- Closes the magnetic circuit of a choke that smooths the current of a 300 A welding supply.
- Below it is an E-shaped core, 150 wide and 50 deep. Its middle limb is 50 wide, the outer ones 25, with windows of 25 between them.
- An insulating sheet 2 thick lies between all three limbs and this part, as the air gap.
- The coil on the middle limb has 16 turns. Its direct current has a fast ripple from the chopper.
- Steel frames hold the core and this part from front and back. Their M6 bolts pass 62.5 to the left and right of the middle, 12.5 above the insulating sheet.
- One a machine, 400 a year.

Flux from the middle limb divides in two here, so the yoke needs half that limb's width: 25 mm. It is 150 mm long and 50 mm deep, like the core under it.

At 300 A the coil gives 16 × 300 = 4,800 ampere-turns, and each flux path crosses the 2 mm gap twice. The flux density is about 4π × 10⁻⁷ × 4,800 / 0.004 = 1.5 T, which M400-50A carries without saturating hard.

The ripple would drive eddy currents round a solid bar. I stack the yoke from 0.5 mm stamped laminations, a hundred of them, and let the frames' bolts clamp them.

The two bolt holes are 7 mm. They stand over the middle of the outer limbs, where half of the flux has already turned down. The 18 mm of steel left beside a hole is therefore enough.

CAD program (build123d, mm):

```python
"""Choke yoke. The origin is the middle of the core's underside, 102 below the yoke; the lower two of CHOKE_HOLES are the core's."""

import math
from build123d import *

ADD = Mode.ADD
CHOKE = 150
CHOKE_GAP = 2


def about(size, middle=0):
    return middle - size / 2, middle + size / 2


def rounded_wire(points, radii, closed):
    """Straight runs through the points, with an arc of the given radius at each."""
    points, turns = [Vector(p) for p in points], []
    for k, (p, r) in enumerate(zip(points, radii)):
        if r:
            a, b = (points[k - 1] - p).normalized(), (points[(k + 1) % len(points)] - p).normalized()
            half = math.radians(a.get_angle(b)) / 2
            turns.append((p + a * (r / math.tan(half)), p + (a + b).normalized() * (r / math.sin(half) - r), p + b * (r / math.tan(half))))
        else:
            turns.append((p,))
    edges = []
    for turn, following in zip(turns, turns[1:] + turns[:closed]):
        if len(turn) == 3:
            edges.append(Edge.make_three_point_arc(*turn))
        if (following[0] - turn[-1]).length > 1e-6:
            edges.append(Edge.make_line(turn[-1], following[0]))
    return Wire(edges)


def outline(*points):
    """A face through corners (u, v) or (u, v, radius)."""
    return Face(rounded_wire([p[:2] for p in points], [p[2] if len(p) > 2 else 0 for p in points], True))


def patch(u, v, r=0):
    return outline((u[0], v[0], r), (u[1], v[0], r), (u[1], v[1], r), (u[0], v[1], r))


def discs(d, *middles):
    return [Face(Wire.make_circle(d / 2, Plane((u, v, 0)))) for u, v in middles or [(0, 0)]]


def prism(axis, span, *faces, mode=ADD):
    """Extrudes a sketch over a span of an axis. The sketch's u and v are y, z for X; x, z for Y; x, y for Z."""
    low, high = sorted(span)
    plane = {"X": Plane.YZ.offset(low), "Y": Plane.XZ.offset(-high), "Z": Plane.XY.offset(low)}[axis]
    with BuildSketch(plane) as sketch:
        add(faces)
    extrude(sketch.sketch, amount=high - low, dir=plane.z_dir, mode=mode)


CHOKE_HOLES = [(x, z) for x in about(CHOKE * 5 / 6) for z in (CHOKE / 12 + 8, CHOKE * 3 / 4 + CHOKE_GAP)]
CLEAR = {3: 3.4, 4: 4.5, 5: 5.5, 6: 7, 8: 9, 10: 11}

with BuildPart() as yoke:
    prism("Y", about(CHOKE / 3), patch(about(CHOKE), about(CHOKE / 6, CHOKE * 3 / 4 + CHOKE_GAP)) - discs(CLEAR[6], *CHOKE_HOLES))

result = yoke.part
```
